- Rear shell of the control cabinet on a welding carriage. A hinged door, 450 x 350 x 30 mm deep, closes its front.
- Datum: middle of the door's front; x right, y back, z up.
- Stands on a plate with four M6 threads at x = -130 and 40, y = 104 and 144. An inner plate with 6 kg of gear shares these bolts.
- Carries a 5 kg controller on four M4 feet at x = -131 and 129, y = 50 and 146.
- Cables leave below: two 24 mm sockets and a 12 mm gland, in a row at y = 62. On the right: a 30 mm supply inlet, two 12 mm fuse holders and a 12 mm gland.
- Hinges right, latches left, each with M3 screws.
- Gear inside, with its screw ends, reaches y = 164 and gives off heat.
- Must be earthed. Indoors, flux dust. 120 a year.

At 120 a year a press tool can't pay, so the shell is one laser cut blank of 1.5 mm DC01, bent into a tray. The back lies at y = 168, behind the gear, and four flanges come forward to y = 30.4, which leaves 0.4 mm to the door. One pair of flanges overlaps the ends of the other, so the corners close without a weld. They don't hold without one, though: only the floor is bolted down, and its one bend at the back would carry the rest of the shell. A 100 N push at the roof puts 100 x 350 = 35,000 N mm on that bend; over 450 x 1.5² / 6 = 170 mm³ this is about 200 MPa, and DC01 may yield at 140. So each of the four corners has 20 mm of TIG weld at its front end, dressed flush to keep the gap to the door. The sides then hold the floor at the front too, 128 mm from the back. The same push puts 35,000 / 128 = 270 N on the two lower welds, about 5 MPa in 2 x 20 x 1.5 mm. Between them and the front bolts, 64 mm further back, it bends the floor with 270 x 64 = 17,000 N mm: about 100 MPa over the same 170 mm³, which the sheet bears.

Thin sheet shouldn't carry the heavy gear. The floor has four 6.6 mm holes, and the bolts clamp it between the inner plate and the stand, so that weight goes straight through. The roof carries only the controller.

All the openings are cut in the flat: 24.2, 12.2 and 30.2 mm holes for the connectors, and 4.2 mm holes for press-in M3 nuts at hinges and latches, since 1.5 mm is too thin to tap. A 4 mm hole on the right takes the earth stud.

Nineteen slots, 4 mm wide, near the top of the back let heat out. They also admit some dust, which I accept.

The model, in build123d:

```python
"""Box body."""

from math import acos, atan2, cos, degrees, hypot, radians, sin, tan
from build123d import *

S15 = 1.52
CLEAR = {3: 3.4, 4: 4.5, 5: 5.5, 6: 6.6, 8: 9, 10: 11, 12: 13.5}  # ISO 273
CLINCH = {3: 4.2, 4: 5.4}  # holes for self-clinching nuts
SHEET_R = 1.6


def grid(u, v, at=(0, 0)):
    """The corners of a rectangle, or the ends of a line if one side is 0."""
    return [(at[0] + a, at[1] + b) for a in sorted({-u / 2, u / 2}) for b in sorted({-v / 2, v / 2})]


def polar(r, angle, at=(0, 0)):
    return at[0] + r * cos(radians(angle)), at[1] + r * sin(radians(angle))


BOX_AT, BOX_W, BOX_H, BOX_D, LID_D = (-80, -390, 570), 450, 350, 168, 30
BOX_BOLTS = grid(170, 40, (-45, 124))
LATCH_Z, HINGE_Z, LEAF_SCREWS = (-150, 150), (-110, 110), (-10, 10)
BOX_PLUGS, BOX_GLANDS, BOX_SOCKET, SIDE_GLAND = [(-78, 62), (-14, 62)], [(45, 62)], (100, -95), (120, 120)
FUSES = [(100, -20), (100, 15)]
INLET_D = 30
BODY_EARTH = (60, -150)
CORNER_WELD = 20  # length of the TIG weld at the front of each corner
TRACKER_AT = (-81, -380, 819)
TRACKER_FEET = grid(260, 96, (0, 88))
ADD, CUT = Mode.ADD, Mode.SUBTRACT
WAY = {"+X": (1, 0, 0), "-X": (-1, 0, 0), "+Y": (0, 1, 0), "-Y": (0, -1, 0), "+Z": (0, 0, 1), "-Z": (0, 0, -1)}


def spot(axis, point, level):
    """A point (y, z), (x, z) or (x, y) on the plane across that axis."""
    u, v = point
    return {"X": (level, u, v), "Y": (u, level, v), "Z": (u, v, level)}[axis]


def frame(at, z, x=None):
    return Location(Plane(at, x_dir=WAY[x or ("+Z" if z[1] == "X" else "+X")], z_dir=WAY[z]))


def facing(way, points, level, x=None):
    """Places on one face, each with its z along way."""
    return [frame(spot(way[1], point, level), way, x) for point in points]


def outline(*corners):
    """A closed sketch. A corner's third number rounds it, or chamfers it if negative."""
    with BuildSketch(mode=Mode.PRIVATE) as sketch:
        with BuildLine():
            ends = []
            for before, corner, after in zip(corners[-1:] + corners[:-1], corners, corners[1:] + corners[:1]):
                here, size = Vector(corner[:2]), corner[2] if len(corner) > 2 else 0
                back, on = (Vector(before[:2]) - here).normalized(), (Vector(after[:2]) - here).normalized()
                half = radians(back.get_angle(on)) / 2
                run = size / tan(half) if size > 0 else -size
                ends.append((here + back * run, here + on * run))
                if size > 0:
                    ThreePointArc(ends[-1][0], here + (back + on).normalized() * (size / sin(half) - size), ends[-1][1])
                elif size < 0:
                    Line(*ends[-1])
            for (_, start), (end, _) in zip(ends, ends[1:] + ends[:1]):
                if (end - start).length > 1e-6:
                    Line(start, end)
        make_face()
    return sketch.sketch


def link(a, ra, b, rb):
    """Two circles and their tangents: a slot, or a lever."""
    line, spread = degrees(atan2(b[1] - a[1], b[0] - a[0])), degrees(acos((ra - rb) / hypot(b[0] - a[0], b[1] - a[1])))
    with BuildSketch(mode=Mode.PRIVATE) as sketch:
        with BuildLine():
            ThreePointArc(polar(ra, line + spread, a), polar(ra, line + 180, a), polar(ra, line - spread, a))
            Line(polar(ra, line - spread, a), polar(rb, line - spread, b))
            ThreePointArc(polar(rb, line - spread, b), polar(rb, line, b), polar(rb, line + spread, b))
            Line(polar(rb, line + spread, b), polar(ra, line + spread, a))
        make_face()
    return sketch.sketch


def folded(points, t, r):
    """The section of a bent sheet: points along one face, the metal on their left, r inside each bend."""
    ways = [(Vector(b) - Vector(a)).normalized() for a, b in zip(points, points[1:])]
    near, far = [], []
    for point, before, after in zip(points, ways[:1] + ways, ways + ways[-1:]):
        turn, mean = before.cross(after).Z, (before + after).normalized()
        other = Vector(point) + Vector(-mean.Y, mean.X) * (t / mean.dot(after))
        near.append((*point, 0 if abs(turn) < 1e-9 else r + t * (turn > 0)))
        far.append((other.X, other.Y, 0 if abs(turn) < 1e-9 else r + t * (turn < 0)))
    return outline(*near, *far[::-1])


def prism(sketch, axis, start, end, mode=ADD, taper=0):
    plane = {"X": Plane.YZ.offset(start), "Y": Plane.XZ.offset(-start), "Z": Plane.XY.offset(start)}[axis]
    face, way = (plane * sketch).face(), Vector(WAY[("+" if end > start else "-") + axis])
    extrude(face if face.normal_at().dot(way) > 0 else -face, amount=abs(end - start), taper=taper, mode=mode)


def block(xs, ys, zs, mode=ADD):
    with Locations((sum(xs) / 2, sum(ys) / 2, sum(zs) / 2)):
        Box(abs(xs[1] - xs[0]), abs(ys[1] - ys[0]), abs(zs[1] - zs[0]), mode=mode)


def along(solid, axis, points, start, end, mode):
    with Locations(*facing(("+" if end > start else "-") + axis, points, start)):
        add(solid, mode=mode)


def boss(d, axis, points, start, end, mode=ADD):
    along(Solid.make_cylinder(d / 2, abs(end - start)), axis, points, start, end, mode)


def hole(d, axis, points, start, end):
    boss(d, axis, points, start, end, CUT)


def tray(us, vs, axis, level, rims, t, r):
    """A sheet on the plane at level with four flanges; rims: where those at us[0], us[1], vs[0] and vs[1] end."""
    way, knee = 1 if rims[0] > level else -1, r + t
    u_axis, v_axis = [a for a in "XYZ" if a != axis]
    for (a, b), ends, run, span, across in ((us, rims[:2], v_axis, vs, u_axis), (vs, rims[2:], u_axis, us, v_axis)):
        points = [(a, ends[0]), (a, level), (b, level), (b, ends[1])][::way]
        prism(folded(points if across < axis else [p[::-1] for p in points[::-1]], t, r), run, span[0] + knee, span[1] - knee)
        short = t + 0.2 if across == v_axis else 0  # one pair of flanges closes each corner
        for side, end in zip(((a, a + t), (b - t, b)), ends):
            sizes = {across: side, run: (span[0] + short, span[1] - short), axis: (level + way * (knee + t), end)}
            block(sizes["X"], sizes["Y"], sizes["Z"])


def fitting_holes(y):
    """Latches on the left side, hinges on the right; y: the row on the lid or on the body."""
    hole(CLINCH[3], "X", [(y, z + d) for z in LATCH_Z for d in (-5, 5)], -BOX_W, 0)
    hole(CLINCH[3], "X", [(y, z + d) for z in HINGE_Z for d in LEAF_SCREWS], BOX_W, 0)


def tracker_feet():
    return [(TRACKER_AT[0] - BOX_AT[0] + x, TRACKER_AT[1] - BOX_AT[1] + y) for x, y in TRACKER_FEET]


with BuildPart() as body:
    tray((-BOX_W / 2, BOX_W / 2), (-BOX_H / 2, BOX_H / 2), "Y", BOX_D, [LID_D + 0.4] * 4, S15, SHEET_R)
    for x, z in grid(BOX_W - 2 * S15, BOX_H - S15):  # the welds fill the gap between the flanges, flush with the sheet
        block((x - S15, x + S15), (LID_D + 0.4, LID_D + 0.4 + CORNER_WELD), (z - S15 / 2, z + S15 / 2))
    fitting_holes(LID_D + 14)
    hole(CLEAR[6], "Z", BOX_BOLTS, -BOX_H, 0)
    hole(24.2, "Z", BOX_PLUGS, -BOX_H, 0)
    hole(12.2, "Z", BOX_GLANDS, -BOX_H, 0)
    hole(CLEAR[4], "Z", tracker_feet(), BOX_H, 0)
    hole(INLET_D + 0.2, "X", [BOX_SOCKET], BOX_W, 0)
    hole(12.2, "X", [*FUSES, SIDE_GLAND], BOX_W, 0)
    hole(4, "X", [BODY_EARTH], BOX_W, 0)
    for x in range(-180, 181, 20):
        prism(link((x, 110), 2, (x, 150), 2), "Y", BOX_D - S15, BOX_D, CUT)  # vents

result = body.part
```
